- Middle floor of a serving robot's base: carries the electronics and takes the thrust of the wheels' springs and dampers from below.
- Datum: robot's centre, x across, y rearward, mm.
- M6 pillars above and below: (±194, −156), (±85, −175), (±200, 94), (±88, 190).
- Guide rods, M6, at (±121.5, ±40). A spring round each pushes up with at most 84 N. M5 damper studs at (±121.5, 0). The dampers also stop the wheels' upward travel: each then pushes up with 275 N, if the two drive wheels alone bear the loaded robot of 90 kg.
- Motor driver: M4, 138 × 70, centred (−85, −112). M3 boards, 12 above the deck's underside: 86 × 58 at (90, −112); 60 × 40 at (0, 0); six holes, x 0 and ±75, y ±45, about (−70, 110).
- Leads need 22 clear at (±84, 0) and (45, 157.5).
- Skirt corners locate on M4 pegs at (±189, ±189).
- Skirt's inner faces 223.8 out; leads run down inside it at x = 215 to 219 and y = −210 to −212.
- 50 a year.

Everything here meets one level, so the deck is a flat sheet of 4 mm aluminium, laser-cut, with the seats for its fasteners drilled.

The springs push up with 4 × 84 = 336 N at most. Each bears round a guide rod whose own screw holds the deck down at the same spot, so the springs bend the sheet little.

The dampers bend it more, as each bears midway between two rods 80 mm apart. Its 275 N make a moment of 275 × 80 / 4 = 5500 N mm. A strip only 40 mm wide, less the stud's 5.5 mm hole, has a section modulus of 34.5 × 4² / 6 = 92 mm³, so the stress is 60 MPa. Sheet of 5052-H32 yields at 130 MPa or more, which leaves a factor of two for knocks.

It measures 420 × 410 mm with corners of 40 mm radius. That leaves almost 5 mm between its edges and the two leads that pass outside it, while the corner pegs still have 9 mm of sheet beyond their centres.

Boards stand on pressed-in standoffs and the driver on pressed-in nuts, so all are screwed on from above once the deck is in place. The peg holes are tapped in the sheet. Leads pass through 25 mm holes with snap-in bushings of 22 mm bore.

The model, in FreeCAD:

```python
"""Electronics deck."""

import FreeCAD as App
import Part
from FreeCAD import Vector

CORNER_PEG = 189  # of a skirt corner, in x and y: its peg, which is in this deck
CASTOR_Y = 156
FRONT_PILLARS, REAR_PILLARS = ((194, -CASTOR_Y), (85, -175)), ((200, 94), (88, 190))  # on the +x side, mirrored below; the battery passes under the deck between the rearmost two
DECK_W, DECK_L, DECK_R, DECK_T = 420, 410, 40, 4
MOTOR_X = 132.5
CARRIER_T = 22
CARRIER_X = MOTOR_X - CARRIER_T / 2
ROD_SPAN = 80
BATTERY = (140, 80, 130)
BATTERY_SOCKET = (45, 28)
PAD_T = 7
CRADLE_Y = 82.5
BATTERY_Y = CRADLE_Y + PAD_T + BATTERY[1] / 2
DRIVER_AT = (-85, -112)
DRIVER_HOLES = (138, 70)
COMPUTER_AT = (90, -112)
COMPUTER_HOLES = (86, 58)
POWER_AT = (-70, 110)
POWER_HOLES = [(x, y) for x in (-75, 0, 75) for y in (-45, 45)]
CONTROL_AT = (0, 0)
CONTROL_HOLES = [(x, y) for x in (-30, 30) for y in (-20, 20)]
GROMMETS = [(-84, 0), (84, 0), (BATTERY_SOCKET[0], BATTERY_Y + BATTERY_SOCKET[1])]
GROMMET_HOLE = 25
CLEAR = {3: 3.4, 4: 4.5, 5: 5.5, 6: 6.6}
CLINCH = {4: (5.4, 7.9, 2), 5: (6.4, 8.7, 2)}  # shank, body, height
STANDOFF_D = 4.2
SIDES = (1, -1)


def grid(w, l, at=(0, 0)):
    return [(at[0] + i * w / 2, at[1] + j * l / 2) for j in SIDES for i in SIDES]


def moved(points, at):
    return [(x + at[0], y + at[1]) for x, y in points]


def paired(*points):
    return [(s * x, y) for x, y in points for s in SIDES]


BRIDGE_PILLARS, ARM_PILLARS = paired(*FRONT_PILLARS), paired(*REAR_PILLARS)
PILLARS = BRIDGE_PILLARS + ARM_PILLARS
CARRIERS = paired((CARRIER_X, 0))
RODS = [(x, s * ROD_SPAN / 2) for x, y in CARRIERS for s in SIDES]
QUARTERS = ((1, 1), (-1, 1), (-1, -1), (1, -1))
CORNER_PEGS = [(i * CORNER_PEG, j * CORNER_PEG) for i, j in QUARTERS]
BOARD_BOLTS = moved(POWER_HOLES, POWER_AT) + moved(CONTROL_HOLES, CONTROL_AT) + grid(*COMPUTER_HOLES, COMPUTER_AT)


def cut_holes(plate, table):
    """The plate less the round holes of a table of (places, diameter)."""
    holes = [Part.makeCylinder(d / 2, DECK_T + 2, Vector(x, y, -1)) for points, d in table for x, y in points]
    return plate.cut(holes)


def deck_plate():
    plate = Part.makeBox(DECK_W, DECK_L, DECK_T, Vector(-DECK_W / 2, -DECK_L / 2, 0))
    corners = [e for e in plate.Edges if e.BoundBox.ZLength > DECK_T / 2]
    plate = plate.makeFillet(DECK_R, corners)
    return cut_holes(plate, [(PILLARS + RODS, CLEAR[6]), (CARRIERS, CLEAR[5]), (GROMMETS, GROMMET_HOLE), (grid(*DRIVER_HOLES, DRIVER_AT), CLINCH[4][0]),
                             (BOARD_BOLTS, STANDOFF_D), (CORNER_PEGS, 4)])


result = deck_plate()
Part.show(result)
```
